- Plain bearing for the bed of a home inversion table; two per pivot, 40,000 a year.
- Presses into a steel housing with a 25.4 mm bore, 31.75 mm outside diameter and 37 mm length, one from each end.
- Runs on a fixed steel sleeve, 19.05 mm in diameter and 43 mm long, clamped between two 30 mm washers.
- Must also keep the housing's ends off the washers.
- Swings through up to 138 degrees, slowly, by the user's balance, so friction must be low. No one will oil it.
- Each pair carries 810 N across the axis.

Low friction without oil points to acetal, and this quantity to injection moulding. Each bush has a 14 mm spigot, but its bore is tapered, so at first the sleeve bears only on the few millimetres next to the flange. Acetal takes about 7 MPa in a slow, dry bearing, which calls for 810 / (19 x 7) = 6 mm of bearing in a pair, or 3 mm in each bush.

The spigot is 25.7 mm across under the flange, 0.3 mm over the bore, and tapers to a 24.5 mm lead-in so that it starts by hand. Pressing it in squeezes the bore, so I mould that at 19.55 mm, opening to 19.85 mm at the far end. The taper also frees the core. Once pressed in, the bore is about 0.5 mm wider at the far end than by the flange, or 0.25 mm a side. The pressure therefore starts above 7 MPa, and falls to it when 0.25 x 3 / 14 = 0.05 mm has crept or worn away by the flange. The bed can spare that much play.

The flange is 2 mm thick and 30 mm across, and runs against the washer. Housing and two flanges make 41 mm on a 43 mm sleeve, so tightening the bolt can't pinch the bearing.

CAD program (FreeCAD, mm):

```python
"""Pivot bush."""

import FreeCAD as App
import Part
from FreeCAD import Vector

ROUND = 19.05
TIGHT = 0.3
BOSS_BORE = 25.4
FLANGE = 2
BUSH = 14


def revolved(*corners):
    """Corners (r, z), turned about z."""
    points = [Vector(r, 0, z) for r, z in corners]
    profile = Part.Face(Part.makePolygon(points + points[:1]))
    return profile.revolve(Vector(0, 0, 0), Vector(0, 0, 1), 360)


bore, seat = (ROUND + TIGHT) / 2 + 0.1, (BOSS_BORE + TIGHT) / 2

result = revolved((bore, FLANGE), (bore + 0.15, -BUSH), (seat - 0.6, -BUSH), (seat - 0.12, 1.5 - BUSH), (seat, 0), (15, 0), (15, FLANGE))
Part.show(result)
```
